Each toy runs on two driven wheels, so plan for 600,000 of these a year. The hub joins a soft TPE tyre to the axle.

Datum: the axle's centre line, and the tyre's inner face as z = 0, outward positive. The tyre is 16 mm across and 3 mm wide, and its inside will be moulded to suit your hub. The axle is 2 mm steel, knurled, and ends at z = 2.9. The axle's greased acetal bearing has its face at z = -0.6, and the hub should limit the axle's end play there to about 0.2 mm.

One wheel may have to carry the whole torque, 25 mN m in drive and 50 mN m when the toy is pushed, and 25 N of weight when a child leans on the toy. Children will pick at the tyre, and it must not come off as a small part.

The hub is PA6. It rubs on the axle's greased acetal bearing and grips a knurl, and PA6 does both. Acetal would too, but few TPE grades bond to it, and the tyre has to be bonded on.

The rim is 12 mm across, which leaves 2 mm of tyre. A rib 0.4 mm high runs round its middle. The tyre is moulded onto the rim and round the rib, which keeps it from creeping sideways as it rolls. The hub's own mould parts on this rib, and the gate is there too, so the tyre hides both marks.

The rib alone doesn't hold the tyre: a child can pick off one that is only stretched on. An 11.6 mm bore has to stretch only 10% to pass the 12.8 mm rib, which takes about 2 N of tension in 6 mm² of soft TPE (modulus about 4 MPa), and the loose ring is a small part. So the tyre's designer is asked to mould it onto the hub, at the rim's own 12 mm, in a TPE grade that bonds to PA6. The bond has to hold in the toy standards' tension test. Spread evenly over about 110 mm² of rim, a pull of 90 N is 0.8 MPa, and soft TPE itself tears at about 5 MPa. But picking peels the bond from its edge, so the test decides.

A 4.5 mm boss reaches in to z = -0.4 and leaves 0.2 mm to the bearing. It also lengthens the 1.95 mm bore to 3.3 mm. At 50 mN m the knurl carries 50 N over about 17 mm², or 3 MPa. In room air PA6 swells by about 0.7%, which takes only 0.01 mm of the bore's 0.05 mm press.

A ring-shaped recess 1.5 mm deep in the inner side leaves a 1.2 mm rim and a 1.4 mm web. Even walls keep the rim round as it cools. While the tyre is moulded on, a core in the recess backs the rim against the pressure. The outer edge is square, so that the tyre ends there at its full thickness. On a chamfer it would run out to a thin lip, where a child could start to peel it.

CAD program (CadQuery, mm):

```python
"""Wheel hub, of PA6; the tyre is moulded onto it. z = 0 is its inner face."""

import cadquery as cq

TIGHT = 1.95
LEAD_IN = 0.25
PLATE = 1.2  # wall of the rim
DRIVE_W = 3
DRIVE_IN = 9.5
HUB_D = 12
HUB_W = 2.9
HUB_RIB = 0.4
TURRET_BEARING = 8.9
JOURNAL = 4.5


def bore(size, low, high):
    """A bore along z with a lead-in at both ends."""
    r = size / 2
    corners = [(0, low), (r + LEAD_IN, low), (r, low + LEAD_IN), (r, high - LEAD_IN), (r + LEAD_IN, high), (0, high)]
    return cq.Workplane("XZ").polyline(corners).close().revolve(360, (0, 0, 0), (0, 1, 0))


def wheel_rim(size):
    """The hub's rim, with the rib that the tyre is moulded round."""
    r, middle = size / 2, DRIVE_W / 2
    return (
        cq.Workplane("XZ")
        .moveTo(0, 0)
        .lineTo(r, 0)
        .lineTo(r, middle - 0.6)
        .lineTo(r + HUB_RIB, middle - 0.2)
        .lineTo(r + HUB_RIB, middle + 0.2)
        .lineTo(r, middle + 0.6)
        .lineTo(r, HUB_W)  # the edge stays square, since the tyre ends there
        .lineTo(0, HUB_W)
        .close()
        .revolve(360, (0, 0, 0), (0, 1, 0))
    )


low = TURRET_BEARING + 0.2 - DRIVE_IN
recess = DRIVE_W - 1.5

hub = (
    wheel_rim(HUB_D)
    .cut(cq.Workplane("XY").circle(HUB_D / 2 - PLATE).extrude(recess))
    .union(cq.Workplane("XY", origin=(0, 0, low)).circle(JOURNAL / 2).extrude(recess - low))
    .cut(bore(TIGHT, low, HUB_W))
)

result = hub
```
